Children should like this robot's head: round, with two ears and large lit eyes behind a dark window.
- Eyes: a unit 138 mm wide and 64 high, its middle 32 mm below the head's centre and its face, 136 × 60 mm, 100 mm forward of it. With its bracket, whose 2 mm aluminium foot, 76 mm across, lies on the head's floor under the M8's head, it is 134.5 mm high. It goes in, and is serviced, from behind.
- Window and rear cover: each is screwed to two upright strips, glued to the wall inside the head and with their glue 6.15 mm thick. The window's begin 67 mm to each side of the middle, the cover's 70 mm.
- Neck: a tube of 100 mm, whose top ends 0.5 mm below the head's underside. Inside it a steel plate, 95.5 mm across, carries the head, and has an M8 thread 24 mm forward of the axis, a 6 mm dowel 31 mm behind, and a cable grommet of up to 30 mm across, 8 mm behind.
- The M8 is driven from above, through the head.
- Crown: a touch switch with a 19 mm thread, leaning forward.
- At most 420 mm wide and 320 high.
- A push of 100 N; wiped daily; silver outside.
- 200 a year.

A large hollow shape at 200 a year suits rotomoulding, here in rigid PVC with a 3.5 mm wall; openings are then routed, holes drilled and the outside painted.

The eyes set the size. Their lower corners lie √(68² + 100² + 62²) = 136 mm from the centre, so a ball of 147 mm radius, 143.5 inside, clears them by 7.5 mm, of which the window's strips leave 1.4 mm. Cut flat 138 mm below its centre, it has a seat 101 mm across, which matches the neck.

The ears are blunt cones that droop 8°, with a 5 mm blend at the root, as the plastic fills soft corners better. The front opening is 168 mm wide. The rear one, 176 × 157 mm, has 140 mm between its strips, and passes the eye unit on its bracket with 1 mm to spare on each side and 22 mm in height.

In the floor are holes of 9, 32 and 6.2 mm for screw, grommet and dowel. The 19.3 mm switch hole leans 10° forward, which puts it straight above the M8, so the key goes through it before the switch is fitted.

The part in FreeCAD (millimetres):

```python
"""Head."""

import math
import FreeCAD as App
import Part
from FreeCAD import Vector

SIDES = (1, -1)  # left, right
X, Y, Z = Vector(1, 0, 0), Vector(0, 1, 0), Vector(0, 0, 1)
CLEAR = {3: 3.4, 4: 4.5, 5: 5.5, 6: 6.6, 8: 9}  # ISO 273, medium
WALL = 3.5
CUTTER_R = 3  # corners of the rear opening
PANEL_PLAY = 0.3  # the switch's hole is 19.3
HEAD_R = 147
HEAD_FLAT = 138
EAR_DROOP, EAR_ROOT, EAR_TIP, EAR_EDGE, EAR_BLEND = 8, (118, 75), (181, 27), 6, 5  # root and tip: along the ear's axis, radius
VISOR_W, VISOR_Z, VISOR_ARCH, VISOR_R = 168, (-77, 9), (9, 10), 8
COVER_W, COVER_Z = 176, (-85, 72)
TOUCH_D, CROWN = 19, App.Rotation(X, 10)  # the switch on the crown leans forward
NECK_HOLES_Y = -24, 8, 31  # the screw is driven through the crown before the touch switch goes in
NECK_OPENING = 32
DOWEL_D = 6
HEAD_HOLES = (CLEAR[8], NECK_OPENING, DOWEL_D + 0.2)


def opening(width, heights):
    """A routed opening."""
    low, high = heights
    half = width / 2
    corners = [Vector(-half, 0, low), Vector(half, 0, low), Vector(half, 0, high), Vector(-half, 0, high)]
    return Part.Face(Part.makePolygon(corners + corners[:1]))


def visor_outline():
    (low, high), half = VISOR_Z, VISOR_W / 2
    a, b = Vector(-half, 0, low), Vector(half, 0, low)
    c, d = Vector(half, 0, high), Vector(-half, 0, high)
    return Part.Face(Part.Wire([
        Part.Arc(a, Vector(0, 0, low - VISOR_ARCH[0]), b).toShape(),
        Part.LineSegment(b, c).toShape(),
        Part.Arc(c, Vector(0, 0, high + VISOR_ARCH[1]), d).toShape(),
        Part.LineSegment(d, a).toShape(),
    ]))


def cutter(outline, direction, radius):
    """The outline run out through the skin, its corners rounded."""
    solid = outline.extrude(direction * (2 * HEAD_R))
    return solid.makeFillet(radius, [e for e in solid.Edges if e.BoundBox.YLength > HEAD_R])


def head_body(depth=0):
    """The ball with its ears and its flat seat, so deep under the skin."""
    slope = (EAR_ROOT[1] - EAR_TIP[1]) / (EAR_TIP[0] - EAR_ROOT[0])
    sunk = depth * math.hypot(1, slope)
    ear = Part.makeCone(EAR_ROOT[1] - sunk, EAR_TIP[1] - sunk + slope * depth,
                        EAR_TIP[0] - depth - EAR_ROOT[0], Vector(0, 0, EAR_ROOT[0]))
    ear = ear.makeFillet(EAR_EDGE - depth, [e for e in ear.Edges if e.BoundBox.ZMin > EAR_ROOT[0] + 1])

    head = Part.makeSphere(HEAD_R - depth).rotated(Vector(), Z, 90)
    for s in SIDES:
        head = head.fuse(ear.rotated(Vector(), Y, s * (90 + EAR_DROOP)))
    # the circles where the ears leave the ball
    roots = [e for e in head.Edges
             if e.Length > EAR_ROOT[1] and EAR_ROOT[0] < abs(e.CenterOfMass.x) < HEAD_R]
    head = head.makeFillet(EAR_BLEND + depth, roots)

    size = 4 * HEAD_R
    below = Part.makeBox(size, size, size, Vector(-size / 2, -size / 2, depth - HEAD_FLAT - size))
    return head.cut(below)


outer, room = head_body(), head_body(WALL)
visor = cutter(visor_outline(), -Y, VISOR_R)
cover = cutter(opening(COVER_W, COVER_Z), Y, CUTTER_R)
head = outer.cut(visor).cut(cover).cut(room)

crown_axis = CROWN.multVec(Z)
head = head.cut(Part.makeCylinder((TOUCH_D + PANEL_PLAY) / 2, 4 * WALL, crown_axis * (HEAD_R - 2 * WALL), crown_axis))

for y, d in zip(NECK_HOLES_Y, HEAD_HOLES):
    head = head.cut(Part.makeCylinder(d / 2, WALL + 1, Vector(0, y, -HEAD_FLAT)))

result = head
Part.show(result)
```
